This member links two 30 × 30 × 1.5 mm square tubes in the right armrest support of a therapy chair. The first tube comes out sideways from the seat frame and ends at the corner. The second rises vertically, its axis 141 mm behind the first one's. All three axes meet at the corners, and the joints are permanent and should be closed. The armrest above leans forward again, so a 350 N load on its pad can act up to 330 mm ahead of the vertical tube. People grip this area, so no open tube ends may show. Allow for 2,000 a year.

Closed corners call for mitres, and a mitre closes only between equal sections, so this is 30 × 30 mm tube as well, in S235.

It is 141 mm long between the corner points. Both ends are sawn at 45°, but in planes a quarter turn apart: the front cut meets a sideways tube, the rear cut an upright one. That makes the piece handed.

The worst bending is at the rear corner: 350 × 0.33 = 115 N m. With a 1.5 mm wall the section modulus is 1,464 mm³, so the stress is 79 MPa. That is a third of the yield strength and leaves room for the weld.

The tube has no holes. No pin or screw of this chair passes through it, and where people grip, holes would only add edges. Welding needs no vent here either, as the inside stays open through the upright tube to the armrest's socket. If an accessory is ever to be fixed here, its holes belong at mid-height of the side walls, where vertical bending causes little stress.

CAD program (CadQuery, mm):

```python
"""Right side arm, stood on end: z runs to the rear from the front corner, x points down, y outward."""

from math import radians, tan
import cadquery as cq

TUBE_R = 3  # corner radius of all square tube
RAIL_W = 30
OUTRIGGER_Y = 296
ARM_KINK = (437, 534)

w, h, wall = RAIL_W, RAIL_W, 1.5
length = ARM_KINK[0] - OUTRIGGER_Y
foot = -45
mitre = 45

foot_rise = h * tan(radians(foot))
mitre_rise = w * tan(radians(mitre))
top = length + 2 * h

bore = (
    cq.Workplane("XY", origin=(0, 0, -h))
    .rect(w - 2 * wall, h - 2 * wall)
    .extrude(top)
    .edges("|Z")
    .fillet(TUBE_R - wall)
)
piece = (
    cq.Workplane("XY", origin=(0, 0, -h))
    .rect(w, h)
    .extrude(top)
    .edges("|Z")
    .fillet(TUBE_R)
    .cut(bore)
)

# everything above the foot cut, and everything below the mitre
above_foot = (
    cq.Workplane("YZ")
    .polyline([(-h, -foot_rise), (h, foot_rise), (h, top), (-h, top)])
    .close()
    .extrude(w, both=True)
)
below_mitre = (
    cq.Workplane("XZ")
    .polyline([(-w, -h), (w, -h), (w, length + mitre_rise), (-w, length - mitre_rise)])
    .close()
    .extrude(h, both=True)
)

result = piece.intersect(above_foot).intersect(below_mitre)
```
